Under a small survey aircraft, a camera hangs from two round carbon rails, 10 mm across, and we need the bracket that holds one end of a rail to the aircraft's nylon floor. Taking the rail's axis as datum, the floor offers a flat seat 11 mm above it, in a groove 7.4 mm wide that runs square to the rail, with an M3 threaded insert 12 mm to one side. The rail must be gripped without slipping, yet slide out when released. Allow 30 N downward at one bracket in a hard landing, outdoors in rain; 1,200 are needed a year.

The bracket has to reach sideways to its screw and still grip a smooth tube, so I make it a slit clamp with a foot. Its outline is the same through the full 7 mm thickness, which lets it be milled from 6061-T6 plate, with only the screw holes drilled from other sides. It is then anodised all over, the bore included, because bare aluminium corrodes against wet carbon. At 7 mm it drops into the 7.4 mm groove, which keeps it from turning, so one screw is enough.

The bore is 10.1 mm in a 14 mm round, leaving about 2 mm of wall to flex. A 1.7 mm slit runs down through a lug, where an M2.5 screw 9 mm below the axis closes it. One half of the lug is drilled clear and the other tapped, so no nut is needed.

The foot is 4 mm thick and ends 4 mm beyond its screw. Prying about that end, 30 N at the rail pulls the screw with 30 x 16 / 4 = 120 N. The foot is weakest at the screw's 3.4 mm hole, where 30 x 12 = 360 N mm on 9.6 mm3 gives 38 MPa. Fillets of 1.8 mm ease the inner corners.

The part in OpenSCAD (millimetres):

```openscad
// Gimbal hook.

$fn = 96;
eps = 0.01;

RAIL_D = 10;
HOOK_T = 7;
HOOK_D = 14;
HOOK_DROP = 11;
HOOK_FOOT_T = 4;
HOOK_SCREW_X = 12;
HOOK_SLIT = 1.7;
HOOK_LUG_W = 9;
HOOK_LUG_DROP = 9;
CLAMP_PLAY = 0.1;
ROOT_R = 1.8;

// About the rail's axis, which runs along z, with +y up; the foot points to the aircraft's middle.
module hook_outline() {
    // Round the roots of the foot and the lug
    offset(r = -ROOT_R) offset(delta = ROOT_R) {
        circle(d = HOOK_D);
        translate([-HOOK_D / 2, 0])
            square([HOOK_D, HOOK_DROP]);
        translate([-HOOK_LUG_W / 2, -HOOK_LUG_DROP - 2.8])
            square([HOOK_LUG_W, HOOK_LUG_DROP + 2.8]);
        translate([-HOOK_SCREW_X - 4, HOOK_DROP - HOOK_FOOT_T])
            square([HOOK_SCREW_X + 4, HOOK_FOOT_T]);
    }
}

module hook() {
    difference() {
        linear_extrude(HOOK_T, center = true)
            hook_outline();

        // Rail
        cylinder(d = RAIL_D + CLAMP_PLAY, h = HOOK_T + 2 * eps, center = true);

        // Slit
        translate([-HOOK_SLIT / 2, -HOOK_D, -HOOK_T / 2 - eps])
            cube([HOOK_SLIT, HOOK_D, HOOK_T + 2 * eps]);

        // Clamp screw
        translate([0, -HOOK_LUG_DROP, 0]) {
            rotate([0, 90, 0])
                cylinder(r = 1.45, h = HOOK_LUG_W / 2 + eps);
            rotate([0, -90, 0])
                cylinder(r = 1.25, h = HOOK_LUG_W / 2 + eps); // M2.5
        }

        // Foot screw
        translate([-HOOK_SCREW_X, HOOK_DROP + eps, 0])
            rotate([90, 0, 0])
                cylinder(r = 1.7, h = HOOK_FOOT_T + 2 * eps);
    }
}

hook();
```
